At the wrists and ankles of a small robot, a 2 mm thick fork cheek lies on each end of a servo's shaft. Someone has to hide the screws there and keep the cheek centred. One piece should do both.

Measured from the shaft's axis and the cheek's outer face:

- Four countersunk M2 heads, 4.5 mm across, lie flush on a 14 mm circle.
- The cheek has a 3.1 mm hole in the centre.
- Behind it, the shaft's end has an M3 thread 6 mm deep.
- At the wrist, parts of the hand stand 10.5 mm from the axis and turn with the cheek.
- Shaft, cheek and cover turn together, so no drive torque passes through this piece.
- It is in full view, and is removed by hand for service.

800 are needed a year.

The screw heads reach 7 + 2.25 = 9.25 mm from the axis. A flange 19.5 mm across covers them, even after the 0.3 mm bevel at its seat, and stays 0.75 mm clear of the hand.

The stem is part of the cap: M3, 6.5 mm long. It passes the 2 mm cheek and enters the shaft by 4.5 mm, which leaves 1.5 mm of thread below it, so the cap always seats on the cheek and never on the bottom of the hole. The first millimetre is plain and fills the cheek's hole closely enough to keep it centred.

On the 1.4 mm flange stands a 14 mm hub, 5.2 mm high in all, which gives fingers a grip. The piece is round throughout, so I turn it from 6061-T6 bar and brush it. A weak thread locker is enough, because nothing turns against it.

CAD program (FreeCAD, mm):

```python
"""Hub cap."""

import FreeCAD as App
import Part
from FreeCAD import Vector

HUB_CAP, HUB_CAP_FLANGE = (14, 5.2, 0.6), (19.5, 1.4)
STEM_D = 3
STEM_L = 6.5
STEM_TIP = 0.35
CAP_BEVEL = 0.3
size = HUB_CAP
flange = HUB_CAP_FLANGE

d, high, edge = size
rim, rim_high = flange
profile = Part.makePolygon([
    Vector(0, 0, -STEM_L),
    Vector(0, 0, high),
    Vector(d / 2 - edge, 0, high),
    Vector(d / 2, 0, high - edge),
    Vector(d / 2, 0, rim_high),
    Vector(rim / 2, 0, rim_high),
    Vector(rim / 2, 0, CAP_BEVEL),
    Vector(rim / 2 - CAP_BEVEL, 0, 0),
    Vector(STEM_D / 2, 0, 0),
    Vector(STEM_D / 2, 0, -STEM_L + STEM_TIP),
    Vector(STEM_D / 2 - STEM_TIP, 0, -STEM_L),
    Vector(0, 0, -STEM_L),
])
part = Part.Face(profile).revolve(Vector(0, 0, 0), Vector(0, 0, 1), 360)

result = part
Part.show(result)
```
